This arm tilts a lander's dish antenna from level to straight up. It links the elevation motor to the dish. One is needed a year.

Datum: the level tilt axis, 141 mm above the deck; distances along it start at the motor's face.

- Shaft: Ø8, 29 mm long, with a flat 0.5 mm deep.
- Bearing: bore 20 mm, from 7 to 14 mm. Beyond 14 mm the part may turn freely, but only the inner ring may be touched.
- The motor's housing has a 19 mm radius about the axis.
- Dish: Ø240, fixed at the flat middle of its back by two M4 screws, 16 mm apart in height. A 3 mm strip lies between.
- That strip hangs 128 mm below the dish's centre and must stay 50 mm off the deck.
- Dish and strip weigh 0.28 kg. The motor is rated at 0.5 N m.

The strip under the dish decides the shape. To keep it off the deck, the arm lifts the dish's centre 53 mm above the axis when the dish looks level: 141 + 53 − 128 = 66 mm. The mounting face is 42 mm ahead, clear of the motor's housing. Dish and strip then balance about 87 mm from the axis, and need 0.28 × 9.81 × 0.087 = 0.24 N m, half the motor's rating.

Hub, journal and arm are one piece, milled from a 6061-T6 block, so nothing can slip between the hub and the dish's mounting face. The Ø20 journal is a press fit in the bearing. Behind it a Ø23 shoulder, 1.5 mm high, touches only the inner ring.

The arm is 14 mm thick, which leaves room for M4 threads 10 mm deep in its end. A 4.5 mm fillet eases the arm into the Ø30 hub. An M4 set screw from the rear bears on the shaft's flat.

The model, in CadQuery:

```python
"""Dish arm. x toward the dish, y up."""

from math import hypot
import cadquery as cq

PITCH = 0.7  # M4
LEAD = 0.5  # lead-in chamfer
SHAFT_D = 8
BEARING_BORE = 20
BEARING_W = 7
INNER_SHOULDER = 23
SEAT_Z = 7
FACE_Z = SEAT_Z + BEARING_W
HUB_D = 30
HUB_Z = 15.5
NECK_W = 14
NECK_FILLET = 4.5
DISH_AHEAD, DISH_UP, DISH_SCREWS = 42, 53, (-8, 8)
MID_Z = HUB_Z + NECK_W / 2

JOURNAL = BEARING_BORE + 0.008  # k5


def blind_taps(plane, points, d, depth):
    """Thread to depth, and the tap drill three pitches further."""
    thread = plane.pushPoints(points).circle(d / 2).extrude(-depth)
    drill = plane.pushPoints(points).circle(round(d - PITCH, 1) / 2).extrude(-(depth + 3 * PITCH))
    return thread.union(drill)


def journal(top, d=JOURNAL):
    """Sits in the bearing, up to its shoulder, and takes the motor's shaft."""
    seat = cq.Workplane("XY", origin=(0, 0, SEAT_Z)).circle(d / 2).extrude(BEARING_W).faces("<Z").chamfer(LEAD)
    shoulder = cq.Workplane("XY", origin=(0, 0, FACE_Z)).circle(INNER_SHOULDER / 2).extrude(top - FACE_Z)
    return seat.union(shoulder)


neck = (
    cq.Workplane("XY", origin=(0, 0, HUB_Z))
    .polyline([(-9, 9), (9, -9), (DISH_AHEAD, DISH_UP - 22), (DISH_AHEAD, DISH_UP + 18), (DISH_AHEAD - 16, DISH_UP + 18)])
    .close()
    .extrude(NECK_W)
    .edges("|Z")
    .edges(cq.selectors.NearestToPointSelector((DISH_AHEAD - 16, DISH_UP + 18, MID_Z)))
    .fillet(4)
)

part = (
    cq.Workplane("XY", origin=(0, 0, HUB_Z))
    .circle(HUB_D / 2)
    .extrude(NECK_W)
    .union(neck)
    .edges("|Z")
    .filter(lambda e: abs(hypot(e.Center().x, e.Center().y) - HUB_D / 2) < 0.01 and e.Center().x + e.Center().y > 0)
    .fillet(NECK_FILLET)
    .union(journal(HUB_Z))
)

# shaft bore
part = part.faces("<Z").workplane(origin=(0, 0, SEAT_Z)).cskHole(SHAFT_D, SHAFT_D + 2 * LEAD, 90)

part = part.cut(cq.Workplane("YZ", origin=(-HUB_D / 2, 0, MID_Z)).circle(4 / 2).extrude(HUB_D / 2))
part = part.cut(blind_taps(cq.Workplane("YZ", origin=(DISH_AHEAD, DISH_UP, MID_Z)), [(y, 0) for y in DISH_SCREWS], 4, 10))

result = part
```
